The left wall of a lunar rover's body also closes the equipment housing behind the seats; two are needed a year. With x forward from mid-body and z up from the ground, it runs from x −1,020 to 1,020 and from z 450, upright to z 1,400, then leans in 17° to a roof plate at z 2,250; the housing spans x −898 to −540 at z 1,400 and −638 to −398 at the top, the front deck lies at z 1,015 ahead of x 620, and riders step in between x 0 and 620 over a beam whose top is at z 493. It passes 132 mm drive housings at x ±787, z 901, whose 150 mm necks end at its outer face, with twelve M8 on 195 mm, M16 bolts at x ±975, z 1,070, rib tabs 4 × 50 mm at x 892, −797 and −923, z 530 and 645, a 25 mm grommet at x −485, z 2,195, and a locker opening, 260 × 200 mm, at x −190, z 630, with six M6 on 284 × 224; outside plates, 8 mm thick, bring in 1,530 N m at each drive.

Body and housing could be two sheets, but their seam would lie at the waist, where the housing's load comes down. I cut both from one 3 mm 5052 sheet and bend it once, by 17° at z 1,400. A sloping gusset joins them, from z 955 at the seat's front edge up to the housing.

The doorway is cut down to z 496, just above the floor beam, with 10 mm corners. Left square, the free edges of doorway, gusset and locker opening could cut a suit as riders climb in, or a glove that reaches into the locker. I have them dressed to a full radius, 1.5 mm, before painting; the program draws them square, with a note for the maker. At the front the sheet rises to z 1,105 as an ear round the link's bolt.

The outside plates locate the drives, so the sheet's own holes are loose: 152 mm behind the necks, 10 mm for the M8 screws and 17 mm for the M16. The slots for the rib tabs are 4.4 × 51 mm, and the ribs are welded through them. Round the locker, six 8.7 mm holes take clinch nuts, as 3 mm of aluminium is too thin for an M6 thread that is opened often.

CAD program (FreeCAD, mm):

```python
"""Left side: x forward from mid-body, y up from the ground (the brief's z), z inboard from the inner face. It is the right side's mirror image, with locker and grommet holes added."""

import FreeCAD as App
import Part
from FreeCAD import Vector
from math import cos, radians, sin, tan

ARM_LENGTH, ARM_RISE = 770, 10  # root to tip; degrees above level as it stands
TIP_X, TIP_Z = 1545, 1035  # pivot of the knuckle
ROOT_X, ROOT_Z = TIP_X - ARM_LENGTH * cos(radians(ARM_RISE)), TIP_Z - ARM_LENGTH * sin(radians(ARM_RISE))
LINK_ROOT = (975, 1070)
MAST_X = -485
CLINCH_HOLE = 8.7
GROMMET_HOLE = 25
ARM_GEAR_PCD = 195
BOLTS = 12
NECK_D = 150
LINK_BOLT = 16
SKIN = 3
TUB_X = 1020
BELLY_Z = 450
FLOOR_Z = BELLY_Z + SKIN
BOX_X, DECK_Z, SEAT_Z = 620, 1015, 930  # the nose and tail boxes begin at BOX_X
SILL_H = 40
SHELF_T = 4
HATCH_LAP = 24
LOCKER, LOCKER_AT = (260, 200), (-190, 630)
HOLD_DOWN = (50, 110, 130)
HOLD_DOWN_X = {1: 955, -1: -860}
HOLD_RIB_TAB = 50
HOLD_RIB_TABS = (530, 645)
HOLD_RIB_X = [x + k * (HOLD_DOWN[2] - SHELF_T) / 2 for x in HOLD_DOWN_X.values() for k in (1, -1)][1:]
SLOPE, SLOPE_Z = 17, 1000  # the back leans forward from this height
LEAN = 17
KNEE_Z = 1400
TOP_Z = 2250
ARCH_X = -540
ARCH_LEAN = 9.5
GUSSET_Z = 1315
MAST_WAY_Z = 2195
# The free edges of doorway, gusset and locker opening are dressed to a full radius, 1.5 mm, before painting; they are drawn square


def outline(points):
    """A closed outline; a third number rounds that corner."""
    corners = [Vector(p[0], p[1], 0) for p in points]
    bends = []
    for i, p in enumerate(points):
        corner = corners[i]
        if len(p) == 3:
            radius = p[2]
            back = (corners[i - 1] - corner).normalize()
            ahead = (corners[(i + 1) % len(corners)] - corner).normalize()
            half = back.getAngle(ahead) / 2
            start = corner + back * (radius / tan(half))
            middle = corner + (back + ahead).normalize() * (radius / sin(half) - radius)
            end = corner + ahead * (radius / tan(half))
            bends.append((start, middle, end))
        else:
            bends.append((corner,))
    edges = []
    for i, bend in enumerate(bends):
        edges.append(Part.makeLine(bends[i - 1][-1], bend[0]))
        if len(bend) == 3:
            edges.append(Part.Arc(*bend).toShape())
    return Part.Face(Part.Wire(edges))


def circle_of(pcd, count):
    return [(pcd / 2 * cos(radians(360 * k / count)), pcd / 2 * sin(radians(360 * k / count))) for k in range(count)]


def cover_screws(opening, at=(0, 0)):
    """Screws along the two sides of a hatch that run along x."""
    length, width = opening[0] + HATCH_LAP, opening[1] + HATCH_LAP
    return [(at[0] + i * length / 2, at[1] + j * width / 2) for i in (-1, 0, 1) for j in (-1, 1)]


def drill(points, d):
    """Cylinders for holes through the sheet."""
    return [Part.makeCylinder(d / 2, 40, Vector(x, y, -20)) for x, y in points]


def back_x(z):
    """The sloping back of the housing."""
    return -TUB_X + (z - SLOPE_Z) * tan(radians(SLOPE))


def arch_x(z):
    return ARCH_X + (z - KNEE_Z) * tan(radians(ARCH_LEAN))


def corner_holes(end):
    holes = drill([(end * ROOT_X, ROOT_Z)], NECK_D + 2)
    holes += drill([(end * ROOT_X + x, ROOT_Z + z) for x, z in circle_of(ARM_GEAR_PCD, BOLTS)], 10)
    holes += drill([(end * LINK_ROOT[0], LINK_ROOT[1])], LINK_BOLT + 1)
    return holes


def make_right_side():
    """Tub side, gusset and housing side in one sheet; z points outboard from its inner face."""
    bend_at = Vector(0, KNEE_Z, -1.5 * SKIN)
    upper = App.Placement(bend_at, App.Rotation(Vector(1, 0, 0), -LEAN)) * App.Placement(Vector(0, 0, 1.5 * SKIN), App.Rotation())
    rise = (TOP_Z - KNEE_Z - 2.5 * SKIN * sin(radians(LEAN))) / cos(radians(LEAN))
    sill, ear = FLOOR_Z + SILL_H + SKIN, LINK_ROOT[1] + 35
    tub_side = outline([(-TUB_X, BELLY_Z), (TUB_X, BELLY_Z), (TUB_X, ear, 30), (940, ear, 30), (895, DECK_Z), (BOX_X, DECK_Z), (BOX_X, sill, 10), (0, sill, 10),
                        (0, SEAT_Z + 25, 20), (ARCH_X, GUSSET_Z, 40), (ARCH_X, KNEE_Z), (back_x(KNEE_Z), KNEE_Z), (-TUB_X, SLOPE_Z)]).extrude(Vector(0, 0, SKIN))
    knee = max(tub_side.Faces, key=lambda f: f.CenterOfMass.y)
    bend = knee.revolve(bend_at, Vector(-1, 0, 0), LEAN)
    housing_side = outline([(back_x(KNEE_Z), 0), (ARCH_X, 0), (arch_x(TOP_Z), rise), (back_x(TOP_Z), rise)]).extrude(Vector(0, 0, SKIN))
    housing_side = housing_side.transformed(upper.toMatrix())
    side = tub_side.multiFuse([bend, housing_side]).removeSplitter()

    holes = corner_holes(1) + corner_holes(-1)
    slot_x, slot_y = SHELF_T + 0.4, HOLD_RIB_TAB + 1
    for x in HOLD_RIB_X:
        for z in HOLD_RIB_TABS:
            holes.append(Part.makeBox(slot_x, slot_y, SKIN, Vector(x - slot_x / 2, z - slot_y / 2, 0)))
    return side.cut(holes)


MAST_WAY = App.Placement(Vector(0, KNEE_Z, 1.5 * SKIN), App.Rotation(Vector(1, 0, 0), LEAN)) * App.Placement(
    Vector(MAST_X, (MAST_WAY_Z - KNEE_Z) / cos(radians(LEAN)), -2.5 * SKIN), App.Rotation())  # on the left side's outer face

side = make_right_side().mirror(Vector(0, 0, 0), Vector(0, 0, 1))
x, y = LOCKER_AT
dx, dy = LOCKER[0] / 2, LOCKER[1] / 2
opening = outline([(x - dx, y - dy, 20), (x + dx, y - dy, 20), (x + dx, y + dy, 20), (x - dx, y + dy, 20)])
holes = [opening.extrude(Vector(0, 0, SKIN)).translated(Vector(0, 0, -SKIN))]
holes += drill(cover_screws(LOCKER, LOCKER_AT), CLINCH_HOLE)
holes.append(Part.makeCylinder(GROMMET_HOLE / 2, 20, Vector(0, 0, -10)).transformed(MAST_WAY.toMatrix()))

result = side.cut(holes)
Part.show(result)
```
